Four equal frames on a switchgear tank's floor carry its main shaft. Positions are (back, up) in mm from the corner between front wall and floor.
- Each frame joins floor, front wall and a rear frame at 452. The floor's weld runs along the corner.
- Shaft axis at (133, 51); its bearing housing has a 44 mm spigot.
- An insulating sheet takes M6 bolts at (36, 73) and (272, 103).
- At one, a 16 mm wire tube passes (16, 43).
- At one, a spring abutment, 46 × 8 mm, is welded on edge at (294, 97) and reaches 121 up.
- At two, a 30 mm wide tie to the roof overlaps from 66 up, centred 326 back.
- The rear hatch opens from 29 up.
- Between frames, contact springs press the shaft down with 3.1 kN each; the opening spring parts shaft and abutment with 1.5 kN.
- 3,200 a year.

A plate on edge, welded along the floor, takes the shaft's load in its own plane. It is cut by laser from 6 mm mild steel S235, and the two M6 holes are then tapped; 6 mm gives them six turns of thread.

The outline follows what is fixed to it. In front it is 85 mm high, which leaves 12 mm of plate above the bearing's hole. It rises to a crest of 121 mm to back the whole spring abutment. Shaft and abutment thus sit on one plate, and most of the opening spring's 1.5 kN is balanced within it. The slope behind the crest still gives the roof tie about 35 mm of overlap, and ends at 21 mm, below the hatch's opening.

The bearing's hole is 44.2 mm, an easy fit for a housing that is welded in and bored afterwards. The lower front corner is cut off by 8 mm for the floor's weld. The 19 mm hole for the wire tube is in all four, so that any piece fits any place.

The part in CadQuery (millimetres):

```python
"""Floor bearer. Spans from the front wall to the hatch frame; its corner is sniped for the floor's seam.

x points back and y up; the origin lies 236 mm behind and 79 mm below the corner between front wall and floor.
"""

import cadquery as cq

SLIP = 0.2  # loose fit of a spacer or spigot
TANK_W = 480
WALL = 4
FOOT_H = 75
INNER_X = WALL - TANK_W / 2
FLOOR_Z = FOOT_H + WALL
HATCH_X = 216
POLE_X = -63
MAIN_AXIS = (POLE_X - 40, 130)
BEARER_T = 6
SNIPE = 8
BEARER_FRONT_Z, BEARER_REAR_Z, BEARER_CREST_Z, BEARER_CREST_X, BEARER_ROUND = 164, 100, 200, (58, -10), 10  # the crest carries the spring lug
BARRIER_LOW = [(-200, 152), (36, 182)]
BARRIER_BOLT = 6
HOUSING_SPIGOT = 44
NIPPLE_AT = (-220, 122)
CONDUIT_D = 16

ramp = BEARER_CREST_X[1] - (BEARER_CREST_Z - BEARER_FRONT_Z)
bearer = (
    cq.Workplane("XY")
    .polyline([
        (INNER_X, FLOOR_Z + SNIPE),
        (INNER_X + SNIPE, FLOOR_Z),
        (HATCH_X, FLOOR_Z),
        (HATCH_X, BEARER_REAR_Z),
        *[(x, BEARER_CREST_Z) for x in BEARER_CREST_X],
        (ramp, BEARER_FRONT_Z),
        (INNER_X, BEARER_FRONT_Z),
    ])
    .close()
    .extrude(BEARER_T / 2, both=True)
    .edges("|Z")
    .edges(cq.selectors.BoxSelector(
        (ramp - 1, BEARER_FRONT_Z - 1, -BEARER_T),
        (BEARER_CREST_X[0] + 1, BEARER_CREST_Z + 1, BEARER_T),
    ))
    .fillet(BEARER_ROUND)
    .faces(">Z")
    .workplane(origin=(0, 0, 0))
    .pushPoints([MAIN_AXIS])
    .hole(HOUSING_SPIGOT + SLIP)
    .pushPoints([NIPPLE_AT])
    .hole(CONDUIT_D + 3)
    .pushPoints(BARRIER_LOW)
    .hole(BARRIER_BOLT)
)

result = bearer
```
